- Spreads the strings' downward push on a mandolin's arched spruce top, and carries the adjustable saddle above it.
- Datum: the crown of the top, on the centre line. Across the strings the top falls by 0.8 mm at 20 mm out, 3.1 mm at 40 mm and 6.4 mm at 60 mm.
- Two M4 studs, 18 mm long, stand upright 26 mm to each side. Their tops are 19 mm above the crown.
- 16 mm thumbwheels on the studs must be able to come down to 6 mm above the crown and stop there.
- The push is 240 N, and a tenth more with the saddle raised, shared by the studs.
- Beside the bridge, the sound holes begin 66 mm from the centre line.
- The owner slides it along the top to tune the octaves, so nothing may fix it there.
- It should be light, as it moves with the sound.
- 3,000 a year.

I rout the base from rosewood, 10 mm wide and 115 mm long, so its ends stop about 8 mm short of the sound holes. The underside follows the arch, as any gap would dent the soft spruce beside it.

The middle is cut away between 14 mm either side of the centre, which leaves two feet and saves weight. The studs stand over the feet, so the thin middle needn't carry their load across the gap. The feet cover 2 x 43.5 x 10 = 870 mm², and the mean pressure is at most 264 / 870 = 0.3 MPa. But the studs stand 12 mm from the feet's inner ends, 9.75 mm inside their middles, so the pressure is highest at the inner ends. With no help from the thin middle it would reach 2 x 132 / (3 x 12 x 10) = 0.73 MPa there, and spruce bears about 3 MPa across the grain. If the middle evened it out fully, it would bend with 132 x 9.75 / (10 x 4² / 6) = 48 MPa, under half of what rosewood bears along the grain, so the grain must run along the base.

The top face is flat at 6 mm above the crown, out to 38 mm, so each thumbwheel stops flat on it, though the wheel is wider than the base. Beyond that the base thins in a curve to 2 mm at its toes.

The stud holes are 4.1 mm and 5 mm deep, which sets the studs' tops at 19 mm and leaves about 2.2 mm of wood underneath at the thinnest place. The studs are glued in.

The part in FreeCAD (millimetres):

```python
"""Bridge base."""

import FreeCAD as App
import Part
from FreeCAD import Vector
from math import pi, sin, sqrt

ARCH, CROWN_X, ARCH_HALF, ARCH_TAIL = 15, 190, 122, 135
ARCH_WAIST = 1.1
BRIDGE_X = 184
BASE_L, BASE_W, BASE_H, BASE_TOE, BASE_SEAT, BASE_GAP = 115, 10, 6, 2, 38, 14
STUD_Y = 26
STUD_DEPTH = 5
STUD_HOLE = 4.1


def arch_width(x, waist=ARCH_WAIST):
    if x > CROWN_X:
        return ARCH_HALF * sqrt(max(1 - ((x - CROWN_X) / ARCH_TAIL) ** 2, 0.05))
    return ARCH_HALF * max(sin(pi / 2 * x / CROWN_X), 0.08) ** waist


def arch(x, y):
    """The outside of a plate: 1 at the crown, and 0 and level at the edge."""
    along = abs(x - CROWN_X) / (ARCH_TAIL if x > CROWN_X else CROWN_X)
    return (max(1 - along ** 2.5, 0) * max(1 - (y / arch_width(x)) ** 2, 0)) ** 2


def sagitta_arc(start, end, sag):
    """An arc in the YZ plane that bulges by sag to the left of start to end."""
    left = Vector(1, 0, 0).cross(end - start).normalize()
    return Part.Arc(start, (start + end) * 0.5 + left * sag, end)


def base_profile():
    """The bridge base from the side: u across the strings, v off the crown of the top."""
    def point(u, v):
        return Vector(-BASE_W / 2, u, v)

    def sole(y):
        return point(y, ARCH * (arch(BRIDGE_X, y) - 1))

    toe = sole(BASE_L / 2)
    middle = (BASE_GAP + toe.y) / 2
    right_toe = point(toe.y, toe.z + BASE_TOE)
    left_toe = point(-toe.y, toe.z + BASE_TOE)
    right_seat = point(BASE_SEAT, BASE_H)
    left_seat = point(-BASE_SEAT, BASE_H)
    curves = [
        Part.Arc(sole(-BASE_GAP), point(0, 2), sole(BASE_GAP)),
        Part.Arc(sole(BASE_GAP), sole(middle), toe),
        Part.LineSegment(toe, right_toe),
        sagitta_arc(right_toe, right_seat, 2),
        Part.LineSegment(right_seat, left_seat),
        sagitta_arc(left_seat, left_toe, 2),
        Part.LineSegment(left_toe, sole(-toe.y)),
        Part.Arc(sole(-toe.y), sole(-middle), sole(-BASE_GAP)),
    ]
    return Part.Face(Part.Wire([curve.toShape() for curve in curves]))


base = base_profile().extrude(Vector(BASE_W, 0, 0))
for y in (STUD_Y, -STUD_Y):
    base = base.cut(
        Part.makeCylinder(STUD_HOLE / 2, STUD_DEPTH, Vector(0, y, BASE_H - STUD_DEPTH))
    )

result = base
Part.show(result)
```
